- Ties the tops of a robot's two mast pillars together, and carries both arms and the neck.
- Origin: midway between the pillars, at their top faces; x to the left, y to the rear, z up, in mm.
- Pillars: 20 × 40 profiles at x = ±60, each with M5 threads at y = ±10.
- Arms: each seats on an upright face centred at x = ±130, y = 2, z = 43. The face looks outward and is turned 1.5° toward the front. The arm has a central 10 mm dowel and three M5 screws on a 38 circle, one at the top.
- Neck: two 16 mm posts with M6 threads, standing at (0, -66) and (0, 46).
- An antenna with an M6 stem at (36, -58); a cable bushing for a 26 hole at (0, -9).
- The body's flanks leave 135 mm on each side of the middle.
- Worst load: 150 N down on a hand 268 ahead of an arm's face and 60 outside it.
- 150 a year, dry indoor use.

The arms need two upright faces and the pillars a level one, so a single folded sheet does the job without a weld. I take 5 mm S235, laser-cut, folded and zinc plated.

The hand load twists each end by 150 × 0.268 = 40 N m. Where the tongue narrows to 64 mm that gives about 79 MPa in shear, and bending adds 45 MPa. Together that is about 145 MPa, of 235. Toward the pillars the sheet widens to 136 mm, where it also carries the neck posts.

The fold lines are toed in by 1.5°, so the arms' angle comes from the bend and needs no wedge. Each flange ends in a 32 mm radius round the shoulder's centre, which leaves metal all round the screw circle.

The dowel's hole is 10.3 and the screws' holes 5.5: the dowel locates, the screws clamp. The antenna's hole is tapped M6.

The model, in CadQuery:

```python
"""Shoulder beam."""

import math
import cadquery as cq

CLEAR = {3: 3.4, 4: 4.5, 5: 5.5, 6: 6.6}  # clearance holes
PLATE_Z = 70
PLATE_T = 20
PLATE_TOP = PLATE_Z + PLATE_T
LONG_POST = 130
DECK_Z = PLATE_TOP + LONG_POST
DECK_T = 4
DECK_TOP = DECK_Z + DECK_T
PILLAR_X = 60
PILLAR_CELL = 20
PILLAR_L = 902
PILLAR_FACE = PILLAR_X + PILLAR_CELL / 2
BEAM_Z, BEAM_T, BEAM_EDGES, BEAM_FLANGE_W = DECK_TOP + PILLAR_L, 5, (-78, 58), 64
NECK_Y = -18
NECK_POSTS = (-66, 46)
ANTENNA_AT = (36, -58)
SHOULDER_X, SHOULDER_Z, ARM_TOE_IN = 197, 1169, 1.5
SHOULDER_REACH = 67
SHOULDER_PCD = 38
DOWEL_D = 10
BOOM_LEAD_HOLE = 26
TOE = math.radians(ARM_TOE_IN)
SHOULDER_SCREWS = [(SHOULDER_PCD / 2 * math.sin(math.radians(a)), SHOULDER_PCD / 2 * math.cos(math.radians(a))) for a in (0, 120, 240)]

t, w, drop = BEAM_T, BEAM_FLANGE_W / 2, SHOULDER_Z - BEAM_Z

# The outer face of the beam's flange: x across it, y up, z toward the arm.
face = cq.Plane(
    origin=(SHOULDER_X - SHOULDER_REACH * math.cos(TOE), SHOULDER_REACH * math.sin(TOE), drop),
    xDir=(math.sin(TOE), math.cos(TOE), 0),
    normal=(math.cos(TOE), -math.sin(TOE), 0),
)
root = [face.toWorldCoords((x, 0, -4 * t)) for x in (-w, w)]

# Corners on +x, followed back by their mirror images.
corners = [(PILLAR_X, BEAM_EDGES[0]), (root[0].x, root[0].y), (root[1].x, root[1].y), (PILLAR_FACE, BEAM_EDGES[1])]
corners += [(-x, y) for x, y in corners[::-1]]

plate = (
    cq.Workplane("XY")
    .polyline(corners)
    .close()
    .extrude(t)
    .edges("|Z")
    .edges("<Y or >Y")
    .fillet(20)
    .faces(">Z")
    .workplane(origin=(0, 0, 0))
    .rarray(2 * PILLAR_X, PILLAR_CELL, 2, 2)
    .hole(CLEAR[5])
    .pushPoints([(0, y) for y in NECK_POSTS])
    .hole(CLEAR[6])
    .pushPoints([ANTENNA_AT])
    .hole(6)
    .pushPoints([(0, NECK_Y / 2)])
    .hole(BOOM_LEAD_HOLE)
)

# The sheet bent up square, to an inner radius of one thickness.
flange = (
    cq.Workplane(cq.Plane(face.origin, face.zDir, -face.xDir))
    .moveTo(-4 * t, -drop)
    .lineTo(-2 * t, -drop)
    .tangentArcPoint((0, 2 * t - drop), relative=False)
    .lineTo(0, 0)
    .lineTo(-t, 0)
    .lineTo(-t, 2 * t - drop)
    .tangentArcPoint((-2 * t, t - drop), relative=False)
    .lineTo(-4 * t, t - drop)
    .close()
    .extrude(w, both=True)
    .union(cq.Workplane(face).circle(w).extrude(-t))
    .cut(cq.Workplane(face).circle(DOWEL_D / 2 + 0.15).extrude(-t))
    .cut(cq.Workplane(face).pushPoints(SHOULDER_SCREWS).circle(CLEAR[5] / 2).extrude(-t))
)

result = plate.union(flange).union(flange.mirror("YZ"))
```
